Design the piece that hangs from four silicone dampers under a drone's nose and carries the camera gimbal. The dampers grip it at the corners of a 41.4 mm square, in grooves 5 mm across and 1.2 high, with shoulders 7.8 across above. Below it a frame is drawn up by four M2 screws on a rectangle 25 wide and 42 fore and aft. Camera and motor leads rise through the middle, within 12 mm to either side of the centre and near the centreline, and turn back above the piece. The whole hanging mass is about 53 g, which pulls 2.5 N at full thrust without payload. The aircraft is built 100 times a year.

The grooves ask for a 1.2 mm sheet, and the frame below gives the stiffness, so a flat plate will do. I cut it by laser from aluminium 5052, tumble it so that no burr nicks the dampers, and anodise it black.

It measures 64 × 51, with slanted corners rounded to 5. That leaves 2.3 mm of metal outside each damper hole, at the front and rear edges. The M2 holes are 2.2 mm. Their 3.8 mm screw heads stand 2.4 mm clear of the dampers' shoulders, so the mount can move without rubbing.

The leads pass through a slot of 28 × 16 with round ends. Its width leaves them slack on all sides, so they don't stiffen the soft mount.

The model, in OpenSCAD:

```openscad
// Lower plate.

$fn = 96;

metal_hole = 2.2;
plate_t = 1.2;
damper_pitch = 41.4;
damper_neck = 5;
lower_plate = [[32, 13], [25.5, 25.5]];
mount_corner = 5;
ring_screws = [25, 42];
slot = [28, 16];

// The four corners of a rectangle x by y.
module grid(x, y) {
    for (i = [1, -1], j = [1, -1])
        translate([i * x / 2, j * y / 2])
            children();
}

module slot_overall(length, width) {
    hull()
        for (i = [1, -1])
            translate([i * (length - width) / 2, 0])
                circle(d = width);
}

module mount_outline(quarter) {
    half = [
        each quarter,
        for (i = [len(quarter) - 1 : -1 : 0]) [-quarter[i][0], quarter[i][1]]
    ];
    offset(r = mount_corner)
        offset(delta = -mount_corner)
            polygon([each half, for (p = half) -p]);
}

linear_extrude(plate_t)
    difference() {
        mount_outline(lower_plate);
        slot_overall(slot[0], slot[1]);
        grid(damper_pitch, damper_pitch)
            circle(d = damper_neck);
        grid(ring_screws[0], ring_screws[1])
            circle(d = metal_hole);
    }
```
